- Case of a mechanical thermostat in a fan's inlet air. It positions the working parts and hides their live metal.
- Datum: the dial's axis; h up from the shelf it stands on (mm).
- Shelf: 81 wide, centred at x -19.5; 2.9 screws from below at (-31, 10.3) and (6, 10.3).
- Room: x -65 to 26, y -12 to 16.
- Spindle: M5 × 0.8 on the axis, pushed up by the blade's spring.
- Dial: 300° of turn; its lug sweeps radius 7.1 to 9.8 from h 16.1 up. A 12 mm coil spring lifts it with 10 N.
- Blade spring: top at h 9; screw (20, 0), locating holes (20, -3.8) and (20, 10.4).
- Contact arm: top at h 5.9; screw (-48.5, 9.3), holes at x -54 and -43.
- M3 stop screw at (-54, -2).
- Lamp: 6 across at (-46.5, 0), foot h 17; lens foot h 24.
- Leads: one of 2.2 mm each from blade spring and contact arm, down past the shelf's ends at x 22 and -61; the lamp's two of 1.9 mm go down outside the case near (-61, -10).
- Air must reach the blade. The inlet lies toward +y, the fan toward -y. 20,000 a year.

The switching temperature hangs on a few hundredths of a millimetre between spindle, spring and contact, so one moulding carries them all. PBT-GF30 takes up far less moisture than nylon and so keeps its size in a damp cabinet. It must be a flame-retardant V0 grade, as the case surrounds 230 V contacts.

It is an upturned box with 2 mm walls. The shelf closes it but for 2.5 mm at each end, where the leads pass, and three walls reach 5.5 mm past the shelf's top to hide the joint. Seven slots of 1.6 × 10 mm in the top let air in over the blade, and a 26 mm wide opening on the fan side lets it out. The wall facing the inlet is closed.

The spindle's nut is a 9 mm boss with 8.5 mm of tapped M5, over ten threads. A lug beside it covers 30°; with an equal lug on the dial it leaves 300° of turn.

The blade spring and the contact arm each sit on one screw boss and two close-fitting pegs, which aim them without adjustment. A slotted cup on top holds the lamp and directs its leads.

CAD program (FreeCAD, mm):

```python
"""Carrier. x and y count from the dial's axis, z from the underside of the top, which is at h 13.
Constants in _Z are heights in the whole product, where the shelf's top is at 86;
DIAL_X, DIAL_Y, LAMP_X, FAN_Y, FAN_BACK and GUARD_Y are places in it too."""

import FreeCAD as App
import Part
from FreeCAD import Vector
from math import hypot, radians, tan

LENGTH = 160
WALL = 2.5
PLAY = 0.2
WALL_R, THIN_WALL_R = 1.2, 1  # inside radii of the upright corners and round the top
BLEND_R = 0.5
DRAFT = 0.5
WALL_DRAFT = 1
DIAL_X = 19.5
LAMP_X = -27
DIAL_Y = 107
PILOT = 2.55
PILOT_L = 10.3
BOSS_D = 7
FAN_Y = 55
FAN_DEPTH = 38
FAN_BACK = FAN_Y + FAN_DEPTH
GUARD_T = 2
SHELF_W = 81
SHELF_Z = 86
CHANNEL_W = 2
GUARD_Y = FAN_BACK + GUARD_T
TURN = 300
STOP_RS = (7.1, 9.8)
STOP_H = 3.4
STOP_ARC = (360 - TURN) / 2
CARRIER, CARRIER_AT, CARRIER_Z, CARRIER_T, APRON = (90, 24), (-DIAL_X, 3.5), 99, 2, 5.5
CARRIER_SCREWS, VENT, VENT_XS, VENT_OUT = [(-31, 10.3), (6, 10.3)], (1.6, 10), range(-38, -12, 4), (26, 7)
SPINDLE_D = 5
NUT_D = 9
NUT_H = 7
NUT_DROP = 1.5
BLADE_Z = 94.5
BLADE_T = 0.6
LEAF_T = 0.5
ROOT_X = 20
LEAF_SCREW = (ROOT_X, 0)
LEAF_PEGS = [(ROOT_X, -3.8), (ROOT_X, 10.4)]
CONTACT_AT = (-54, -2)
CONTACT_H = 1
STOP_SCREW = (3, 4)
ARM_T = 2
ARM_Y = 9.3
ARM_SCREW = (-48.5, ARM_Y)
ARM_PEGS = [(-54, ARM_Y), (-43, ARM_Y)]
LENS_Z = 110
LAMP_D = 6
LAMP_Z = 103
LEAF_Z = BLADE_Z + LEAF_T
ARM_Z = BLADE_Z - BLADE_T - 2 * CONTACT_H
EYE_D = 2
LAMP_HEADING = 215

O, X, Z = Vector(0, 0, 0), Vector(1, 0, 0), Vector(0, 0, 1)


def run(height, angle):
    return height * tan(radians(angle))


def grown(size, by):
    return size[0] + 2 * by, size[1] + 2 * by


def block(x, y, height, inset_x, inset_y):
    """A box centred on the z axis, its sides leaning in by the insets."""
    x, y = x / 2, y / 2
    wedge = Part.makeWedge(-x, 0, -y, inset_y - y, inset_x - x, x, height, y, y - inset_y, x - inset_x)
    return wedge.rotated(O, X, 90)


def stud(r, height, inset, angle=360):
    """A cylinder, or a cone if it has an inset."""
    if inset:
        return Part.makeCone(r, r - inset, height, O, Z, angle)
    return Part.makeCylinder(r, height, O, Z, angle)


def rooted(one, root):
    """Adds the fillet round the foot, at z = 0."""
    base = Part.makeBox(LENGTH, LENGTH, WALL, Vector(-LENGTH / 2, -LENGTH / 2, -WALL))
    one = one.fuse(base).removeSplitter()
    foot = [e for e in one.Edges if abs(e.CenterOfMass.z) < 1e-6 and e.Length < LENGTH - 1]
    return one.makeFillet(root, foot).cut(base)


def pad(size, start, end, at=((0, 0),), draft=0, r=0, root=0, axis="z"):
    """Bosses or pockets along z or y, narrowing by their draft from start to end. size: a diameter or two sides; root: the fillet round the foot."""
    height = abs(end - start)
    inset = run(height, draft)
    if not isinstance(size, tuple):
        one = stud(size / 2, height, inset)
    elif r:
        x, y = size
        u, v = x / 2 - r, y / 2 - r
        corners = [
            stud(r, height, inset, 90).rotated(O, Z, turn).translated(Vector(i * u, j * v, 0))
            for i, j, turn in ((1, 1, 0), (-1, 1, 90), (-1, -1, 180), (1, -1, 270))
        ]
        one = block(x, 2 * v, height, inset, 0)
        one = one.multiFuse([block(2 * u, y, height, 0, inset)] + corners).removeSplitter()
    else:
        one = block(*size, height, inset, inset)
    if root:
        one = rooted(one, root)
    if axis == "y":
        one = one.rotated(O, X, -90)
        return [one.translated(Vector(u, start, v)) for u, v in at]
    if end < start:
        one = one.rotated(O, X, 180)
    return [one.translated(Vector(u, v, start)) for u, v in at]


def stop_lug(z, arc, root):
    inner, outer = STOP_RS
    lug = Part.makeCylinder(outer, STOP_H, O, Z, arc).cut(Part.makeCylinder(inner, STOP_H))
    return rooted(lug, root).translated(Vector(0, 0, z))


floor, lens, lamp, (_, y) = SHELF_Z - CARRIER_Z, LENS_Z - CARRIER_Z, [(LAMP_X - DIAL_X, 0)], CARRIER_AT
back = y - CARRIER[1] / 2

room = pad(grown(CARRIER, -CARRIER_T), floor - APRON, 0, [CARRIER_AT], DRAFT, r=WALL_R)[0]
room = room.cut(pad(BOSS_D, 0, floor - APRON, CARRIER_SCREWS, DRAFT)).removeSplitter()
# Upright edges where the screw bosses run into the wall
corners = [
    e for e in room.Edges
    if floor - APRON + 1 < e.CenterOfMass.z < -1
    and any(abs(e.CenterOfMass.x - u) < BOSS_D / 2 and e.CenterOfMass.y > v + WALL for u, v in CARRIER_SCREWS)
]
room = room.makeFillet(WALL_R, corners)
room = room.makeFillet(THIN_WALL_R, [e for e in room.Edges if e.CenterOfMass.z > -0.01])

# The walls reach down past the shelf, and the one behind the inlet has no opening
carrier = pad(CARRIER, CARRIER_T, floor - APRON, [CARRIER_AT], DRAFT)[0]
carrier = carrier.makeFillet(THIN_WALL_R + CARRIER_T, [e for e in carrier.Edges if e.CenterOfMass.z > floor])
carrier = carrier.cut(room).removeSplitter()
carrier = carrier.cut(pad((SHELF_W + PLAY, 2 * APRON), GUARD_Y - DIAL_Y, back + CARRIER[1] - CARRIER_T, [(-DIAL_X, floor - APRON)], DRAFT, axis="y"))
carrier = carrier.cut(pad(PILOT, floor - 1, 0, CARRIER_SCREWS, DRAFT))
# The fan draws inlet air down through the top, over the blade and out at the back
carrier = carrier.cut(pad(VENT, 0, CARRIER_T, [(x, 0) for x in VENT_XS], r=BLEND_R))
carrier = carrier.cut(pad((VENT_OUT[0], 6), floor - 1, floor + VENT_OUT[1], [(sum(VENT_XS) / len(VENT_XS), back)], WALL_DRAFT))
carrier = carrier.removeSplitter()
# Spindle nut, dial stop, boss of the stop screw
carrier = carrier.fuse(pad(NUT_D, CARRIER_T, NUT_H, draft=WALL_DRAFT, root=BLEND_R))
carrier = carrier.fuse(pad(NUT_D, 0, -NUT_DROP, draft=WALL_DRAFT, root=BLEND_R))
carrier = carrier.cut(pad(SPINDLE_D, -NUT_DROP, NUT_H))
carrier = carrier.fuse(stop_lug(CARRIER_T, STOP_ARC, BLEND_R))
carrier = carrier.fuse(pad(2 * STOP_SCREW[0], 0, -NUT_DROP, [CONTACT_AT], WALL_DRAFT, root=BLEND_R))
carrier = carrier.cut(pad(STOP_SCREW[0], -NUT_DROP, CARRIER_T, [CONTACT_AT]))
carrier = carrier.removeSplitter()
# Seats of the blade's spring and the contact arm; two close-fitting pegs, far apart, aim each
carrier = carrier.fuse(pad((ARM_PEGS[1][0] - ARM_PEGS[0][0], WALL), 0, ARM_Z - CARRIER_Z, [ARM_SCREW], DRAFT, root=BLEND_R)).removeSplitter()
for screw, pegs, z, t, web in ((LEAF_SCREW, LEAF_PEGS, LEAF_Z - CARRIER_Z, LEAF_T, (5.5, 3)), (ARM_SCREW, ARM_PEGS, ARM_Z - CARRIER_Z, ARM_T, (3, 6))):
    carrier = carrier.fuse(pad(BOSS_D, 0, z, [screw], DRAFT, root=BLEND_R)).removeSplitter()
    carrier = carrier.fuse(pad(BOSS_D, CARRIER_T / 2, z - t + PILOT_L + CARRIER_T, [screw], DRAFT)).removeSplitter()
    # The boss meets the top and its rounded rim
    foot = [
        e for e in carrier.Edges
        if CARRIER_T / 2 < e.CenterOfMass.z < CARRIER_T + 0.01
        and all(hypot(p.X - screw[0], p.Y - screw[1]) < BOSS_D / 2 + 0.01 for p in e.Vertexes)
    ]
    carrier = carrier.makeFillet(BLEND_R, foot)
    places = [[u + (side - min(web)) / 2 for u, side in zip(place, web)] for place in (screw, *pegs)]
    carrier = carrier.fuse(pad(web, 0, z, places, DRAFT, root=BLEND_R)).removeSplitter()
    carrier = carrier.fuse(pad(EYE_D - 0.12, z, z - t - 0.5, pegs, DRAFT))
    carrier = carrier.cut(pad(PILOT, z, z - t + PILOT_L, [screw], DRAFT)).removeSplitter()
# Lamp holder; its slot grips the leads and aims them at their way down on the fan side
carrier = carrier.fuse(pad(LAMP_D + 3.5, CARRIER_T, lens, lamp, DRAFT, root=BLEND_R)).removeSplitter()
carrier = carrier.cut(pad(LAMP_D + 0.4, lens, LAMP_Z - CARRIER_Z, lamp, DRAFT))
slot = pad((LAMP_D + 5, CHANNEL_W), lens, CARRIER_T, draft=DRAFT)[0]
slot = slot.rotated(O, Z, LAMP_HEADING).translated(Vector(*lamp[0], 0))
carrier = carrier.cut(slot).removeSplitter()

result = carrier
Part.show(result)
```
